- One of a pair that holds a small frame in front of a rover, with a laser scanner under its lower bar.
- Datum: underside of the lower bar, z up.
- Behind: the rover's 20 mm cross bar, centred at z = 122, with an M5 slot nut in its front face. A bracket on that bar takes a screw into the upright's rear face at z = 145.
- In front: two horizontal 20 mm bars, centred at z = 10 and 150. Each has a 20 mm high corner bracket on top, with its screw into the upright at z = 33 and 173.
- Load: if the lower bar runs into something, the wheels push with 165 N, shared by both uprights.
- Students shift the bars to try other scanner heights.
- Four a year, used outdoors.

Because the bars are to move up and down, slots should run the whole height. Sawn 20 x 20 slotted profile of 6063, anodised, gives that on all four sides.

The length is 184 mm: flush with the lower bar at the bottom, and 4 mm above the upper bracket at the top. The only machining is one 5.5 mm cross hole at z = 122 for the screw into the cross bar. From the front it is opened to 10.5 mm down to the bottom of the slot, so that the head bears on the solid core and not on the thin slot lips.

In a collision each upright levers on the lower edge of the cross bar: 83 N x 102 / 10 = 850 N if that screw is alone. An M5 holds this, but its nut pulls on thin slot lips. The rear bracket's screw, 33 mm above the same edge, relieves them, and the bracket stops the upright from turning.

CAD program (FreeCAD, mm):

```python
"""Upright."""

import math
import FreeCAD as App
import Part
from FreeCAD import Vector

CORE = {2: 1.6, 2.5: 2.05, 3: 2.5, 4: 3.3, 5: 4.2, 8: 6.8}
CLEAR = {2: 2.2, 2.5: 2.9, 3: 3.4, 4: 4.5, 5: 5.5}
PROFILE, SLOT_W, SLOT_LIP, SLOT_ROOM, SLOT_DEEP, PROFILE_R, PROFILE_WEB = 20, 6.2, 1.5, 12, 6.1, 1.5, 1.5
FRAME_BORE = 10.5
FRAME_TOP = 320
DECK_TOP = FRAME_TOP - PROFILE
FRONT_LOW = 188
UPRIGHT_L = 184
UPRIGHT_HOLE = DECK_TOP + PROFILE / 2 - FRONT_LOW
X = Vector(1, 0, 0)
Z = Vector(0, 0, 1)


def profile_bar(length):
    half, flank = PROFILE / 2, SLOT_ROOM / 2 + PROFILE_WEB / math.sqrt(2)
    slot = [(SLOT_W / 2, half), (SLOT_W / 2, half - SLOT_LIP), (SLOT_ROOM / 2, half - SLOT_LIP), (SLOT_ROOM / 2, flank), (SLOT_ROOM / 2 - flank + half - SLOT_DEEP, half - SLOT_DEEP)]
    outline = [(-x, y) for x, y in slot] + slot[::-1]
    points = [Vector(x, y, 0) for x, y in outline]
    groove = Part.Face(Part.makePolygon(points + points[:1])).extrude(Z * length)

    block = Part.makeBox(PROFILE, PROFILE, length, Vector(-half, -half, 0))
    corners = [e for e in block.Edges if abs(e.CenterOfMass.z - length / 2) < 0.001]
    block = block.makeFillet(PROFILE_R, corners)

    grooves = [groove.rotated(Vector(0, 0, 0), Z, angle) for angle in (0, 90, 180, 270)]
    core = Part.makeCylinder(CORE[5] / 2, length)
    return block.cut(grooves + [core])


length = UPRIGHT_L
cross_holes = [UPRIGHT_HOLE]

bar = profile_bar(length)
for z in cross_holes:
    at = Vector(PROFILE / 2, 0, z)
    bar = bar.cut(Part.makeCylinder(CLEAR[5] / 2, PROFILE, at, X * -1))
    bar = bar.cut(Part.makeCylinder(FRAME_BORE / 2, SLOT_DEEP, at, X * -1))

result = bar.removeSplitter()
Part.show(result)
```
